Each of the robot's two batteries needs a seat on the aluminium base plate. That makes two a year.

The battery is a sealed block, 65 mm wide, 90 long and 120 high, and weighs 1.6 kg. Two M5 rods rise from the base plate on its cross centre line, 38 mm to either side of its middle. A clamp above draws the battery down on the rods. The seat is held by an M5 locknut on each rod, 8 mm across flats, which must clear the battery's sides.

The robot is hit hard and may be thrown on its back. A worst blow pushes the battery sideways with about 60 N. The case is plastic and shouldn't chafe. A drive wheel turns 59 mm out from the battery's middle.

The clamp holds the battery down, so the seat has to stop it from sliding. A recess 3 mm deep does that, 66 x 91 mm, with 0.5 mm of play on each side. A lip about 3 mm wide at its narrowest runs round it.

HDPE is softer than metal against the case, insulates it from the base plate and mills easily. The block is 12 mm thick, with 9 mm left under the battery.

The rods stand outside the recess, so the sides run out to blunt points, 90 mm across, instead of the whole tray being that wide. That leaves 14 mm to the wheel. The rod holes are 5.5 mm, and the nuts sit on the full-height plastic beside the recess. Their corners clear the battery by about 0.9 mm, or 0.4 mm when it has slid to one side. The outer corners are rounded to 7 mm.

The part in CadQuery (millimetres):

```python
"""Battery tray."""

import cadquery as cq

CLEAR = {3: 3.4, 4: 4.5, 5: 5.5, 6: 6.6, 8: 9}
BATTERY = (65, 90, 120)
TRAY_T, TRAY_DEPTH, TRAY_LIP, TRAY_PLAY, TRAY_EAR, TRAY_CORNER = 12, 3, 3, 0.5, 7, 4
ROD_PITCH = 76

wide, long = (size + 2 * TRAY_PLAY for size in BATTERY[:2])
half = [(wide / 2 + TRAY_LIP, -long / 2 - TRAY_LIP), (ROD_PITCH / 2 + TRAY_EAR, 0), (wide / 2 + TRAY_LIP, long / 2 + TRAY_LIP)]

pocket = (
    cq.Workplane("XY", origin=(0, 0, TRAY_T - TRAY_DEPTH))
    .rect(wide, long)
    .extrude(TRAY_DEPTH)
    .edges("|Z")
    .fillet(TRAY_CORNER)
)

tray = (
    cq.Workplane("XY")
    .polyline(half + [(-x, -y) for x, y in half])
    .close()
    .extrude(TRAY_T)
    .edges("|Z")
    .fillet(TRAY_CORNER + TRAY_LIP)
    .faces(">Z")
    .workplane(origin=(0, 0, TRAY_T))
    .pushPoints([(-ROD_PITCH / 2, 0), (ROD_PITCH / 2, 0)])
    .hole(CLEAR[5])
    .cut(pocket)
)

result = tray
```
